The base plate of a small gear pump carries the pump on a valve block and closes one side of its gears. Datum: pump centre, on the block's face.

- Gear shafts at (±6.8, 0), in bushes 10 mm outside and 8 long, each loaded with 0.8 kN. The shaft at x = 6.8 goes on into the block, through a seal in the block's face.
- Ports at (0, ±13), sealed to the block by 4 x 1.5 O-rings.
- M4 screws into the block at (0, ±23).
- Gear plate and cover: M5 screws at (±12.5, ±13.5), reaching 8 mm in; 3 mm dowels at (17.5, 6) and (-17.5, -6), which go on 4 mm into the block.

The gears run 0.006 mm from the plate, at 210 bar. Oil leaking along the shafts must drain to the tank around the pump. The tank leaves x from -24 to 38 and y ±29, less an 8.5 mm radius round (-24.7, ±30). Relief oil returns to the tank through 3 mm holes in the block's face at (22.3, ±13) and (14.8, ±25), which the plate must not shut. 3,000 a year.

A gear face 0.006 mm away calls for a flat, stable running surface, so I use ductile iron, mill it from bar and grind both faces. It expands much like the steel gears.

The plate is 10 mm thick. That takes the 8 mm bushes set 0.1 mm below the running face, and leaves 1.9 mm beneath them. A drain slot 3 mm wide and 1.5 deep crosses the block side there and carries shaft leakage out at both edges.

The outline is 42 x 38 mm with two tapering ears, 55 mm over both, for the M4 screws. A plain 42 x 55 rectangle would cut into the space round the tank's screws. It would also shut the relief holes at (14.8, ±25); the tapered ears clear them by 0.4 mm, and the plate's side covers only 0.2 mm of the other two.

The M5 holes are threaded right through, and the dowel holes are 0.02 tight. Ports are 3 mm with O-ring seats 7 mm wide and 1.15 deep. Every hole is machined from the block side in one set-up, which holds the bush bores true to the dowels.

CAD program (CadQuery, mm):

```python
"""Pump base."""

import cadquery as cq

M4_CLEAR = 4.5
RING_SEAT_D, RING_SEAT_DEPTH = 7, 1.15  # for O-rings 4 x 1.5
GALLERY_Y = 13
PASSAGE_D = 3
PRESS = 0.02
MODULE = 0.8
TEETH = 17
BUSH_D = 10
PUMP_W = 42
PUMP_H = 38
PUMP_CORNER = 5
PUMP_BASE_T = 10
PUMP_SCREWS = [(x, y) for x in (12.5, -12.5) for y in (13.5, -13.5)]
DOWELS = [(17.5, 6), (-17.5, -6)]
DOWEL_D = 3
EAR_Y = 23
EAR_W = 14
PUMP_BASE_H = 55
DRAIN_DEPTH = 1.5
CENTRES = MODULE * TEETH
GEARS = [(CENTRES / 2, 0), (-CENTRES / 2, 0)]


def pump_base_outline():
    half = [(EAR_W / 2, -PUMP_BASE_H / 2), (PUMP_W / 2, -PUMP_H / 2), (PUMP_W / 2, PUMP_H / 2), (EAR_W / 2, PUMP_BASE_H / 2)]
    points = half + [(-x, -y) for x, y in half]
    return cq.Sketch().polygon(points + points[:1]).vertices().fillet(PUMP_CORNER)


part = cq.Workplane("XY").placeSketch(pump_base_outline()).extrude(PUMP_BASE_T)
for places, d in ((GEARS, BUSH_D), (PUMP_SCREWS, 5), (DOWELS, DOWEL_D - PRESS), ([(0, EAR_Y), (0, -EAR_Y)], M4_CLEAR)):
    part = part.pushPoints(places).circle(d / 2).cutBlind(PUMP_BASE_T)

galleries = [(0, GALLERY_Y), (0, -GALLERY_Y)]
part = (
    part.pushPoints(galleries).circle(RING_SEAT_D / 2).cutBlind(RING_SEAT_DEPTH)
    .pushPoints(galleries).circle(PASSAGE_D / 2).cutBlind(PUMP_BASE_T)
    .moveTo(0, 0).rect(PUMP_W, PASSAGE_D).cutBlind(DRAIN_DEPTH)  # drains the journals and the shaft seal to the tank
)

result = part
```
